This piece closes the rear of a 40 mm robot joint over its drive board, and steadies a cable tube that turns at 45 rpm. z = 0 is the end of the sleeve it closes, rearward positive.

- Sleeve: 40 mm outside, 37.4 mm bore. Nothing may stand outside 40 mm.
- Tube: 6 mm journal in a 6 x 10 x 3 ball bearing, z = -1.5 to 1.5, centred on the sleeve. The tube ends at z = 4.2 and should be shrouded.
- Board: plugs reach z = -0.1. Its four screw heads, 3.5 mm across on a 31 mm circle, reach z = -0.8. Power switches, tops at z = -1.3, shed heat through a soft pad, 17 x 3 mm, centred 8.9 mm off the axis at 90 degrees, its length parallel to the headers', and working at 2.2 mm thickness.
- Two cable headers, 14.1 mm either side of the axis at 90 and 270 degrees, each need a 14.8 x 5.8 mm opening, its long side square to the line between them.
- M2 threads lie deep in the body on a 33.6 mm circle, at 50, 130, 203 and 337 degrees; about 375 N a screw.
- Indoors, 1,500 a year.

The cover is also a heat path, so it is 6061 aluminium. It is turned, with the sleeve spigot and the bearing seat in one chucking so that the tube runs true to the sleeve. Pocket, windows and screw holes are milled afterwards.

The spigot is 37.38 mm across and 1.5 mm long. Inside it a pocket goes down to z = 0.9. That depth gives the pad its 2.2 mm over the switches and clears the plugs by 1 mm, with 1.7 mm of plate left. The pocket is 34.8 mm across, which clears the board's screw heads by 0.15 mm inside the spigot. The pocket leaves a 12.6 mm hub standing around the 10.02 mm bearing seat. A relief behind the bearing keeps its inner ring free.

An 11 mm boss runs on to z = 4.4 and shrouds the tube's end, with 0.2 mm around it. The windows have 1.1 mm corners for the cutter. The screw heads sit in 3.8 mm counterbores 0.9 mm deep, which leaves 0.8 mm over the pocket; the spigot wall supports their outer side.

The part in CadQuery (millimetres):

```python
"""Rear cover."""

import math
import cadquery as cq

BODY_D = 40
EDGE = 0.15  # broken edge
LEAD = 0.3  # lead-in chamfer
PILOT_PLAY = 0.02  # comes off each spigot
RETAIN = 0.02  # gap for retaining compound, where the seat also centres
COVER_T = 2.6
BOSS_D, BOSS_H = 11, 1.8
M2_CLEAR = 2.2
SLEEVE_BORE = 37.4
TUBE_BEARING_D = 10
TUBE_BEARING_W = 3
COVER_PCD, COVER_ANGLES = 33.6, (50, 130, 203, 337)  # the cover goes on one way only
COVER_SINK_D, COVER_SINK_DEEP = 3.8, 0.9
COVER_SPIGOT, COVER_HUB_D, COVER_POCKET_D, COVER_POCKET_Z = 1.5, 12.6, 34.8, 0.9
COVER_RELIEF_D, COVER_RELIEF_H, BOSS_BORE = 8.6, 0.3, 6.4
WINDOW_L, WINDOW_W, WINDOW_R, WINDOW_Y = 14.8, 5.8, 1.1, 14.1  # for Hirose DF11 headers of twelve pins


def land(d, z0, z1, front=0, rear=0):
    """One diameter of a turned profile from z0 to z1, with the chamfers of its two ends, as corners (diameter, z, chamfer)."""
    return [(d, z0, front), (d, z1, rear)]


COVER_OUTSIDE = (land(SLEEVE_BORE - PILOT_PLAY, -COVER_SPIGOT, 0, front=LEAD) + land(BODY_D, 0, COVER_T, 0.05, EDGE)
                 + land(BOSS_D, COVER_T, COVER_T + BOSS_H, rear=EDGE))
COVER_SEAT_Z = TUBE_BEARING_W - COVER_SPIGOT
COVER_INSIDE = (land(TUBE_BEARING_D + RETAIN, -COVER_SPIGOT, COVER_SEAT_Z, front=LEAD)
                + land(COVER_RELIEF_D, COVER_SEAT_Z, COVER_SEAT_Z + COVER_RELIEF_H)
                + land(BOSS_BORE, COVER_SEAT_Z + COVER_RELIEF_H, COVER_T + BOSS_H, rear=LEAD))


def chamfered(corners):
    """A closed run of corners (diameter, z, chamfer) as points (radius, z)."""
    points = []
    for k, (d, z, size) in enumerate(corners):
        if not size:
            points.append((d / 2, z))
            continue
        for d1, z1, _ in (corners[k - 1], corners[(k + 1) % len(corners)]):
            share = size / math.hypot((d1 - d) / 2, z1 - z)
            points.append(((d + (d1 - d) * share) / 2, z + (z1 - z) * share))
    return points


def half_section(outside, inside):
    """The outline that a turned piece is revolved from."""
    return cq.Workplane("XZ").polyline(chamfered(outside + inside[::-1])).close()


def polar(radius, angle):
    return radius * math.cos(math.radians(angle)), radius * math.sin(math.radians(angle))


pocket = (
    cq.Workplane("XY", origin=(0, 0, -COVER_SPIGOT))
    .circle(COVER_POCKET_D / 2)
    .circle(COVER_HUB_D / 2)
    .extrude(COVER_SPIGOT + COVER_POCKET_Z)
)
windows = (
    cq.Workplane("XY")
    .pushPoints([(0, WINDOW_Y), (0, -WINDOW_Y)])
    .box(WINDOW_L, WINDOW_W, 2 * COVER_T)
    .edges("|Z")
    .fillet(WINDOW_R)
)

cover = (
    half_section(COVER_OUTSIDE, COVER_INSIDE)
    .revolve(360, (0, 0, 0), (0, 1, 0))
    .cut(pocket)
    .cut(windows)
    .copyWorkplane(cq.Workplane("XY", origin=(0, 0, COVER_T)))
    .pushPoints([polar(COVER_PCD / 2, angle) for angle in COVER_ANGLES])
    .cboreHole(M2_CLEAR, COVER_SINK_D, COVER_SINK_DEEP)
)

result = cover
```
